Crews take the robot's camera head off for the van, so the mast splits. You have the upper half; we need 30 a year.

Heights are from the floor of the socket it stands in. The socket has a 63.1 bore, a mouth at 46 and an O-ring in a groove at 41. A spring plunger with a 3.5 pin enters from the side at 34, at 160° round the axis; a thumb screw presses at the same height, at 80°. On top sits the head's cap, with a plug 60.8 across and 30 long and a shoulder at 276. A camera cable leaves the inside at 216, at 130°, through a grommet for a 12.5 hole.

The head weighs 3.3 kg, centred 400 above the socket's mouth. Allow 5 g on kerbs. It stands in the rain.

A tube suits both the bending and the cable inside. I take 63.5 × 1.6 mm 6061-T6, sawn to 276 mm and anodised.

Stock tube isn't round or exact enough to slide through an O-ring, so the foot is turned to 63.0, which leaves 0.1 mm in the socket. Its end tapers to 62 over 1.5 mm, so it doesn't cut the ring going in. The turned length is 47 mm, one more than the socket's depth, so the tube stands firmly on the floor and not on the rim.

The top is bored to 60.9 for 31 mm, to give the cap's plug an even glue gap whatever the wall measures. A 3.6 mm hole takes the plunger's pin, and a 12.5 mm one the grommet. The pin's hole slides past the O-ring whenever the mast is fitted or drawn out, and a sharp edge could nick the ring. The ring stands 0.4 mm out of its groove, and can spring that far into the hole when the tube leans against that side of the socket. The hole therefore has a 0.5 mm chamfer on the outside, smoothed before anodising.

At 5 g the socket's mouth sees 3.3 × 9.81 × 5 × 0.4 = 65 N m. On the thinned foot that is 65,000 / 3,945 = 16 MPa.

CAD program (FreeCAD, mm):

```python
"""Upper mast, upright. z counts from the robot's deck: the socket's floor is at z = 224, so take off 224 to get the brief's heights."""

import math
import FreeCAD as App
import Part
from FreeCAD import Vector

SKIM = 0.6  # bored out of a stock tube's end, so that a plug fits whatever its wall measures
LEAD_IN = 0.5


def radial(d, angles, z):
    seats = []
    for a in angles:
        out = Vector(math.cos(math.radians(a)), math.sin(math.radians(a)), 0)
        seats.append((out * (d / 2) + Vector(0, 0, z), out))
    return seats


MAST_UPPER = (63.5, 1.6)
MAST_JOINT = 270
MAST_LAP = 46
MAST_TOP = 500
MAST_PLUG = 30
MAST_SPIGOT = 63
MAST_GROMMET, GROMMET_D = radial(MAST_UPPER[0], (130,), 440)[0], 12.5
MAST_LATCH = radial(MAST_SPIGOT, (160,), MAST_JOINT - 12)[0]
LATCH_PIN = 3.5


def section(*points):
    """Half section through (diameter, z) corners."""
    corners = [Vector(d / 2, 0, z) for d, z in points]
    return Part.Face(Part.makePolygon(corners + corners[:1]))


def turn(*points):
    return section(*points).revolve(Vector(0, 0, 0), Vector(0, 0, 1), 360)


def drill(seats, d, top, bottom):
    """Holes along each seat's axis, between two heights above it."""
    return [Part.makeCylinder(d / 2, top - bottom, point + out * bottom, out) for point, out in seats]


def skimmed(size):
    """The bore of a tube's end."""
    return round(size[0] - 2 * size[1] + SKIM, 1)


(d, wall), foot, step = MAST_UPPER, MAST_JOINT - MAST_LAP, MAST_JOINT + 1
bore, floor = skimmed(MAST_UPPER), MAST_TOP - MAST_PLUG - 1
mast = turn(
    (d - 2 * wall, foot),
    (MAST_SPIGOT - 1, foot),
    (MAST_SPIGOT, foot + 1.5),
    (MAST_SPIGOT, step),
    (d, step),
    (d, MAST_TOP),
    (bore + 2 * LEAD_IN, MAST_TOP),
    (bore, MAST_TOP - LEAD_IN),
    (bore, floor),
    (d - 2 * wall, floor),
)
mast = mast.cut(drill([MAST_GROMMET], GROMMET_D, 1, -6))
hole = LATCH_PIN + 0.1
mast = mast.cut(drill([MAST_LATCH], hole, 1, -6))
# chamfers the hole's outer edge, which slides past the O-ring; smooth it before anodising
point, out = MAST_LATCH
mast = mast.cut(Part.makeCone(hole / 2 - LEAD_IN, hole / 2 + 2 * LEAD_IN, 3 * LEAD_IN, point - out * (2 * LEAD_IN), out))

result = mast
Part.show(result)
```
